In a tilting rotary table, the platter's worm wheel runs in oil directly above a brake that must stay dry. This ring separates the two and holds the spindle's seal.

The datum is a shoulder in the cradle's bore, where 133 mm widens to 135 mm H7 below.
- Wheel: its underside turns 3 mm above the shoulder.
- Brake: its disc can bend up to 7 mm below the shoulder.
- Spindle: 80 mm, turning at up to 80°/s, with an 80 × 100 × 7 lip seal.
- Drain: the oil leaves sideways through the worm's bore, whose sill is level with the shoulder. That bore also cuts 0.7 mm down into the 135 mm wall.
- The cradle tilts ±120°, so oil reaches every side. A relief valve limits its pressure to 0.2 bar.
- The ring must come out again for service.
- Yearly need: 200.

Only 10 mm lies between wheel and brake disc, so the carrier is pressed in and needs no screw heads. Its seat is 0.08 mm over the nominal 135 mm. At 0.2 bar the oil pushes on it with just 0.02 × π/4 × (135² − 80²) = 186 N.

It is turned from C45 tube. Seat, O-ring groove and seal bore are cut in one chucking, which keeps the seal concentric with the spindle.

- The outer ring's top rests against the shoulder, level with the drain's sill, so the bath empties across it.
- The seal needs 7 mm and a 1 mm floor, but the ring is 6.5 mm thick. A 108 mm boss adds the missing 1.5 mm and still clears the wheel by 1.5 mm.
- The O-ring groove starts 1.85 mm below the shoulder, past the 0.7 mm cut that the worm's bore makes in the wall.
- The underside stays 0.5 mm clear of the bent disc.
- For service, brake, platter and worm are taken out first. The spindle is then pressed down, and its wheel pushes the carrier out by the boss.

The model, in build123d:

```python
"""Seal carrier. The floor of the platter's oil bath. It is level with the sill of the worm's bore, so the bath drains and the brake under it stays dry. z points up, and the cradle's shoulder lies at z = -67."""

from build123d import *

EDGE = 0.5  # broken edges
GROOVE_W = 2.7
GROOVE_DEEP = 1.55
BEARING_ID = 80
ANVIL_AT = 74
CARRIER_D, CARRIER_PRESS, CARRIER_AT, CARRIER_RING_AT, CARRIER_BOSS, CARRIER_BOSS_AT = 135, 0.08, 67, 70.2, 108, 65.5
BRAKE_SEAL = (80, 100, 7)
BRAKE_SEAL_AT = CARRIER_BOSS_AT + BRAKE_SEAL[2]


def outline(points, plane=Plane.XY, radius=0):
    """A polygon; a third number rounds that corner, and radius all of them."""
    spots = [tuple(p)[:2] for p in points]
    with BuildSketch(plane, mode=Mode.PRIVATE) as sketch:
        turning = sum(a[0] * b[1] - a[1] * b[0] for a, b in zip(spots, [*spots[1:], spots[0]]))
        Polygon(*(spots if turning > 0 else spots[::-1]), align=None)
        if radius:
            fillet(sketch.vertices(), radius)
        for u, v, corner in (p for p in points if len(p) > 2):
            fillet(sketch.vertices().sort_by_distance((u, v))[0], corner)
    return sketch.sketch


def corners(u0, u1, v0, v1):
    return [(u0, v0), (u1, v0), (u1, v1), (u0, v1)]


def turned(points, mode=Mode.ADD, at=Location()):
    """Revolves a section of (diameter, z) about z; a third number chamfers that corner."""
    spots, section = [Vector(p[0] / 2, p[1]) for p in points], []
    for k, p in enumerate(points):
        neighbours = (spots[k - 1], spots[(k + 1) % len(spots)])
        section += [spots[k] + (n - spots[k]).normalized() * p[2] for n in neighbours] if len(p) > 2 else [spots[k]]
    revolve(at * outline([(p.X, p.Y) for p in section], Plane.XZ), Axis.Z.located(at), mode=mode)


def ring_groove(d0, d1, z0, z1):
    turned(corners(d0, d1, z0, z1), Mode.SUBTRACT)


def radial_groove(d, z, inward=1, deep=GROOVE_DEEP):
    """O-ring groove that seals against diameter d."""
    ring_groove(d - inward * 2 * deep, d, z - GROOVE_W / 2, z + GROOVE_W / 2)


seat, bore, back = CARRIER_D + CARRIER_PRESS, BRAKE_SEAL[1], EDGE - ANVIL_AT
with BuildPart() as carrier:
    turned([(bore, -CARRIER_BOSS_AT, EDGE), (CARRIER_BOSS, -CARRIER_BOSS_AT, EDGE), (CARRIER_BOSS, -CARRIER_AT), (seat, -CARRIER_AT, 0.3), (seat, back),
            (BEARING_ID + 1, back), (BEARING_ID + 1, -BRAKE_SEAL_AT), (bore, -BRAKE_SEAL_AT)])
    radial_groove(seat, -CARRIER_RING_AT)

result = carrier.part
```
